In a powered arm support, a short strut joins the upper arm's slide to the plate that carries the elbow drive.

- It stands square between two parallel faces, 86 mm apart: a 10 mm thick flat arm below and a 5 mm thick angle above. Both are stainless, and the joints are permanent.
- Its axis lies 14 mm from the flat arm's round end, which is 28 mm wide, and 15 mm from the end of the angle, on the middle of its 30 mm leg. Leave at least 3 mm of face round the strut for the joint.
- The flat arm has a 5 mm hole on that axis.
- Patient and splint load it with 37 N m. According to the arm's position this bends the strut or twists it.
- A cable is tied to its outside, so it must have no sharp edges.
- It is wiped with disinfectant, and 400 are needed a year.

The load comes as bending in one position and as twist in another, so a round tube suits both. It also gives the cable tie a smooth seat.

I take 20 × 3 mm tube in 304 stainless, the same family as the pieces it is welded to. Its section modulus is π × (20⁴ − 14⁴) / (32 × 20) = 597 mm³. 37 N m gives 62 MPa in bending, against a yield of about 210 MPa, or 31 MPa in shear, against about 0.58 × 210 = 120 MPa.

At 20 mm across it leaves 4 mm of the flat arm's face at each side for the seam, and 5 mm on the angle. The 3 mm wall is nearer in thickness to those pieces than a thin tube would be, which makes the seam easier to control.

The tube is sawn square to 86 mm, and nothing else is cut. The hole in the flat arm vents the bore during welding, so the tube itself needs no hole to weaken it or to trap dirt. Left open, the flat arm's hole would face up with the arm raised and let disinfectant into the bore, where no cloth reaches. Both seams therefore run all round, and once they have cooled, an 8 mm length of 5 mm stainless rod is glued into the hole with epoxy, flush with the flat arm's outer face.

The model, in CadQuery:

```python
"""Arm tube."""

import cadquery as cq

FORK_L = 234
SLIDER_W = 20
ARM_RANGE = (-30, 80)
SLIDE_BAR = (SLIDER_W, 22)
HEAD_WALL = 5
ARM_TUBE_D = 20
ARM_TUBE_WALL = 3
ARM_LENGTH = 387
FLAT_ARM_T = 10
SLIDE_BAR_AT = FORK_L - ARM_RANGE[0] + SLIDE_BAR[1] / 2
SLIDER_END = SLIDE_BAR_AT + SLIDE_BAR[1] / 2
HEAD_UNDER = SLIDER_END + HEAD_WALL
ARM_TUBE_L = ARM_LENGTH - FLAT_ARM_T - HEAD_UNDER

# the flat arm's hole vents the bore, and is plugged after welding
result = (
    cq.Workplane("XY")
    .circle(ARM_TUBE_D / 2)
    .circle(ARM_TUBE_D / 2 - ARM_TUBE_WALL)
    .extrude(ARM_TUBE_L)
)
```
